- Two of these in series speed up the governor train of a toy's spring motor, one on each of two parallel pins. 600,000 a year.
- Datum: the pin's axis, and z = 0 at the back face of the gear's large wheel; z forward.
- Pins: fixed steel, 1.0 mm, 5.85 mm apart.
- Driven by a wheel of 31 teeth, module 0.3, on the other pin, z 1.25 to 1.95.
- Drives a pinion of 8 teeth on the other pin, which covers z 0 to 0.7. Ratio wanted at each step: 31 to 8.
- End stops: z -0.05 behind, z 2.5 in front.
- In one of the two places, large gears pass within 1.1 mm of the pin's axis from z 2.35 forward.
- Load: under 1 N on the teeth, at 200 and 800 rpm.
- Greased, indoors.

Since both steps have the same ratio and spacing, one moulding can do both and saves a tool.

It has a wheel of 31 teeth, 0.7 mm thick, and in front of it a pinion of 8 teeth, 1.25 mm long, that spans the driving wheel. Wheels on neighbouring pins then stand 0.55 mm apart.

The pinion can't run on to the front stop. Its tips are at 1.6 mm radius, and in one place large gears pass 1.1 mm from the axis. So the last 0.5 mm is a plain spigot 1.7 mm across, which clears them and leaves 0.1 mm of end play, 0.05 mm at each end.

Between the bore of 1.06 mm and the pinion's roots only about 0.3 mm of wall is left. Nylon flows into that and is tough there. The pinion is shifted outward by 0.35 module, which thickens its teeth.

The gate lies in a 0.3 mm well in the wheel's back, off the hub face that runs on the stop.

CAD program (FreeCAD, mm):

```python
"""Step gear."""

import math
import FreeCAD as App
import Part
from FreeCAD import Vector

WELL_D = 1.4
WELL_DRAFT = 10.0
WEB_WELL = 0.3
MODULE, BACKLASH = 0.3, 0.07
WHEEL_TEETH, PINION_TEETH = 31, 8
SHIFT = {PINION_TEETH: 0.35, WHEEL_TEETH: -0.35}
WHEEL_TOOTH, PINION_TOOTH = (1.15, 1.25), (0.9, 1.45)  # addendum and dedendum, in modules
GEAR_PIN_D = 1.0
RUN, END_PLAY = 0.06, 0.05  # across a gear's bearing, and at each end of its hub
WEB_GATE = (2.3, 0)
WHEEL_FACE = 0.7
STAGE = 1.25
SPIGOT_D = 1.7


def polar(r, angle, z=0):
    return Vector(r * math.cos(math.radians(angle)), r * math.sin(math.radians(angle)), z)


def hole(d, mouth, floor, lead):
    """A hole with a lead-in at its mouth."""
    bore = Part.makeCylinder(d / 2, mouth - floor, Vector(0, 0, floor))
    return bore.fuse(Part.makeCone(d / 2, d / 2 + lead * 0.6, lead, Vector(0, 0, mouth - lead)))


def well(at, face, depth, d=WELL_D):
    """A gate lies on its floor, so that the scar stays clear of what runs past the face."""
    r = d / 2 - depth * math.tan(math.radians(WELL_DRAFT))
    return Part.makeCone(d / 2, r, depth, Vector(at[0], at[1], face))


SPIGOT_L = STAGE - WHEEL_FACE - END_PLAY


def teeth(count, z=0):
    """An involute gear, 20 degrees, with a tooth on +x. Pinions are shifted out. Wheels are shifted in and give the backlash;
    their long tips keep the contact ratio over 1.1 when the bearings' play parts a pair."""
    shift, pitch = SHIFT[count], MODULE * count / 2
    (addendum, dedendum), thinned = (PINION_TOOTH, 0) if shift > 0 else (WHEEL_TOOTH, BACKLASH)
    base = pitch * math.cos(math.radians(20))
    root, tip = pitch + MODULE * (shift - dedendum), pitch + MODULE * (shift + addendum)
    thickness = MODULE * (math.pi / 2 + 2 * shift * math.tan(math.radians(20))) - thinned

    def involute(r):
        a = math.acos(min(base / r, 1))
        return math.tan(a) - a

    def half(r):
        return math.degrees(thickness / 2 / pitch + involute(pitch) - involute(r))

    flank = (base, (base + tip) / 2, tip)
    step = 360 / count
    edges = []
    for k in range(count):
        a = 360 * k / count
        up = [polar(r, a - half(r), z) for r in flank]
        down = [polar(r, a + half(r), z) for r in reversed(flank)]
        onward = polar(base, a + step - half(base), z)
        edges += [
            Part.Arc(*up).toShape(),
            Part.LineSegment(up[2], down[0]).toShape(),
            Part.Arc(*down).toShape(),
            Part.Arc(down[2], polar(root, a + step / 2, z), onward).toShape(),
        ]
    return Part.Face(Part.Wire(edges))


def make_step_gear():
    """A wheel on z = 0, a pinion, and a spigot that keeps the wheels of the two pins apart."""
    front = WHEEL_FACE + STAGE
    wheel = teeth(WHEEL_TEETH).extrude(Vector(0, 0, WHEEL_FACE))
    pinion = teeth(PINION_TEETH, WHEEL_FACE).extrude(Vector(0, 0, STAGE))
    spigot = Part.makeCylinder(SPIGOT_D / 2, SPIGOT_L, Vector(0, 0, front))
    gear = wheel.fuse(pinion).fuse(spigot).removeSplitter()
    gear = gear.cut(hole(GEAR_PIN_D + RUN, front + SPIGOT_L, 0, 0.1))
    gear = gear.cut(well(WEB_GATE, 0, WEB_WELL))
    return gear.removeSplitter()


result = make_step_gear()
Part.show(result)
```
